Therapists set an ankle trainer's push with a small knob, and they need a scale behind it. Everything is measured from the knob's axis.

The potentiometer comes through a 1 mm panel. Its threaded bush is 7 mm across and ends 4 mm beyond the panel's face; a nut 10 mm across flats and 2 mm thick goes on it. A locating lug of 2 mm, 6 mm below the axis, stands 0.9 mm out of the panel. The knob has 11 detents over 270 degrees, spaced evenly about the top, and its pointer's tip reaches a radius of 7.5 mm.

The flat of the panel ends 13 mm above the axis and 10 mm below it. The marks must survive daily wiping. Quantity: 1,500 a year.

The potentiometer's own nut can hold the scale, so the plate needs no fixings. A 7.2 mm hole goes over the bush, and a 2.3 mm hole takes the lug, which keeps the plate from turning. At 1 mm thick it covers the 0.9 mm lug and leaves 3 mm of bush for the 2 mm nut.

Eleven ticks, one per detent, stand 27 degrees apart. They run from 7.5 to 9.5 mm radius: they begin where the pointer ends, and outside the nut's corners at 5.8 mm. The gap in the scale falls at the bottom, where the lug is.

The plate is 26 mm wide and 21 mm high. It is set 1 mm above centre, so it reaches 11.5 mm up and 9.5 mm down and lies wholly on the flat of the panel.

Ticks and outline are cut in one laser job from aluminium 5052. Engraved marks do not wipe off as print can, and bare 5052 does not rust.

The part in build123d (millimetres):

```python
"""Force scale. A tick for each detent of the knob. The potentiometer's nut clamps it, and its lug keeps it from turning.
The origin is on the knob's axis, at the plate's back; y points down the panel, and z out of it."""

from build123d import *

CLEAR = {3: 3.4, 4: 4.5, 5: 5.5, 7: 7.2, 8: 8.2, 12: 12.2}
COVER_T = 1
FORCE_TURN = 270
FORCE_STEPS = 11
POT_BUSH = 7
POT_LUG = 6
POT_LUG_D = 2
FORCE_SCALE, FORCE_TICK_R = (26, 21), 8.5


def drill(plane, places, d, depth=None):
    """Round holes square to a plane: through all, or that deep along its normal."""
    discs = [plane * Pos(*place) * Face(Wire.make_circle(d / 2)) for place in places]
    extrude(discs, depth or 500, both=not depth, mode=Mode.SUBTRACT)


FORCE_TICKS = [270 - FORCE_TURN / 2 + k * FORCE_TURN / (FORCE_STEPS - 1) for k in range(FORCE_STEPS)]
TICK_L = 2
TICK_W = 0.3

with BuildPart() as plate:
    with BuildSketch():
        with Locations((0, -1)):
            RectangleRounded(*FORCE_SCALE, 3)
    extrude(amount=COVER_T)
    drill(Plane.XY, [(0, 0)], CLEAR[POT_BUSH])
    drill(Plane.XY, [(0, POT_LUG)], POT_LUG_D + 0.3)
    with BuildSketch(Plane.XY.offset(COVER_T)):
        with PolarLocations(FORCE_TICK_R, FORCE_STEPS, FORCE_TICKS[0], FORCE_TURN, endpoint=True):
            Rectangle(TICK_L, TICK_W)
    extrude(amount=-0.3, mode=Mode.SUBTRACT)

result = plate.part
```
